Our sample rack has pockets 17 mm in diameter, which suit 16 mm blood tubes. With 13 mm tubes the top of the tube leans, and the piercing probe may miss the middle of the stopper. Design a removable piece that holds a 13 mm tube upright at the pocket's mouth; a cone already centres its foot.

Datum: the pocket's axis and the rack's top face. Pockets stand 20 mm apart. In the rear wall each has a window 9 mm wide, open at the top, which runs from 6 to 12 mm behind the axis. A reader must see the tube's barcode through it, over a width of at least 5 mm. A sensor looks at the bare tube 7 mm above the top face.

Users fit and remove the pieces by hand and wipe off blood. Each analyzer has ten, so we need 10,000 a year.

Ten thousand small, equal rings call for moulding. Acetal slides easily on glass and plastic and stands up to wiping with detergent or alcohol. Bleach, which many laboratories use on blood, attacks it, so the instructions for users must rule it out.

The ring reaches 6 mm into the pocket with a wall of about 1.5 mm. Outside it is 16.5 to 16.7 mm in diameter, drafted, so it drops into the 17 mm pocket. Its bore of 13.4 to 13.6 mm guides the tube, and a cone at the top leads it in. A flange 19.2 mm across and 2 mm thick carries it on the rack. That leaves 0.8 mm to the next flange and stays well below the sensor's line.

A slit, drafted from 6 mm wide at the top to 5.7 mm at the foot, runs the full height and shows the barcode. It must face the window, so a lug on each side of it enters the window with 0.15 mm of play. The lugs' ends lean 4°, because the mould shuts steel on steel there.

The model, in CadQuery:

```python
"""Tube adapter. Slit for the barcode; a lug on each side of the slit keys it in the rack's window."""

import cadquery as cq

DRAFT = 1
SHUT_DRAFT = 4
POCKET_D = 17
WINDOW_W = 9
SLIT_W = 6


ADAPTER = [(6.7, -6), (POCKET_D / 2 - 0.25, -6), (POCKET_D / 2 - 0.15, 0), (9.6, 0), (9.6, 2), (7.6, 2), (6.8, 1.2)]  # drafted, with a lead-in for a 13 mm tube
ADAPTER_LUGS = (5.5, 10.5)  # from the tube's axis


def prism(x0, x1, y0, y1, start, end, draft):
    """A rectangle in (x, y), extruded along z; with draft it narrows toward the end."""
    return (
        cq.Workplane("XY", origin=(0, 0, start))
        .center((x0 + x1) / 2, (y0 + y1) / 2)
        .rect(x1 - x0, y1 - y0)
        .extrude(end - start, taper=draft)
    )


def adapter_slit():
    return prism(-SLIT_W / 2, SLIT_W / 2, 0, 14, 3, ADAPTER[0][1], DRAFT)


def adapter_reach():
    """The lugs' ends lean, as the mould shuts between them."""
    return prism(-SLIT_W, SLIT_W, 0, ADAPTER_LUGS[1], 0, ADAPTER[0][1], SHUT_DRAFT)


(inside, foot), key = ADAPTER[0], WINDOW_W / 2 - 0.15
lugs = (
    prism(-key, key, *ADAPTER_LUGS, 0, foot, DRAFT)
    .intersect(adapter_reach())
    .cut(cq.Workplane("XY", origin=(0, 0, foot)).circle(inside + 0.5).extrude(-foot))
)
adapter = (
    cq.Workplane("XZ")
    .polyline(ADAPTER)
    .close()
    .revolve(360, (0, 0), (0, 1))
    .union(lugs)
    .cut(adapter_slit())
)

result = adapter
```
